One bolt holds a filter cover on an air unit and is undone by hand whenever the filter is changed. Depths in mm, inward from the cover's outer face.
- Cover: 4.2 hole; an O-ring, 4 x 1, seals on the bolt between depths 0 and 1.3
- Body: M4 x 0.7 thread in aluminium, from depth 29 to 38
- Outer end: a plastic knob about 12 across and 8 high is moulded round it, with its base on the cover
- Pull: up to 230 N, if air at 0.7 MPa fills the filter chamber
- Torque: 0.2 N m from the fingers, without slipping in the knob
- Indoor air, 5 to 50 °C; 30,000 a year

At 30,000 a year a headed and rolled bolt wastes no bar, so I use C10C wire with zinc plating.

Strength is not the problem: 230 N on M4's 8.8 mm² section is 26 MPa. Length comes from the neighbours. The shank runs 38.5 mm from under the head and ends at depth 36.3, which gives 7.3 mm in the body's thread and stays clear of its end. Only the last 10 mm is threaded, so the O-ring seals on plain shank. A 0.5 mm chamfer finds the hole.

The head is 6.4 mm across and 3.2 mm high, which gathers about two diameters of wire, an easy upset. It starts 2.2 mm above the cover, so plastic lies under it as well as over it. A knurl takes the torque, because a smooth round head has only friction to keep it from slipping in the knob. Its 25 straight grooves, at 0.8 mm pitch and 0.3 mm deep, run the full height of the rim. At their middle, 3.05 mm from the axis, 0.2 N m is 66 N; on 24 mm² of groove depth that is 2.7 MPa, which the moulded plastic bears easily.

The part in CadQuery (millimetres):

```python
"""Draw bolt. M4; its knurled head lies in the knob, whose base is at z = 0; z points outward, so depths are negative"""

import cadquery as cq

BOLT_D = 4
BOLT_L = 38.5
BOLT_HEAD_D = 6.4
BOLT_HEAD_H = 3.2
BOLT_SUNK = 2.2
KNURL_GROOVES = 25  # 0.8 pitch round the head
KNURL_DEPTH = 0.3

tip = BOLT_SUNK - BOLT_L
result = (
    cq.Workplane("XY", origin=(0, 0, tip))
    .circle(BOLT_D / 2)
    .extrude(BOLT_L)
    .faces("<Z")
    .chamfer(0.5)
    .union(cq.Workplane("XY", origin=(0, 0, BOLT_SUNK)).circle(BOLT_HEAD_D / 2).extrude(BOLT_HEAD_H))
    .cut(
        cq.Workplane("XY", origin=(0, 0, BOLT_SUNK))
        .polarArray(BOLT_HEAD_D / 2, 0, 360, KNURL_GROOVES)
        .polygon(4, 2 * KNURL_DEPTH)  # each square's inner corner cuts a 90 degree groove
        .extrude(BOLT_HEAD_H)
    )
)
```
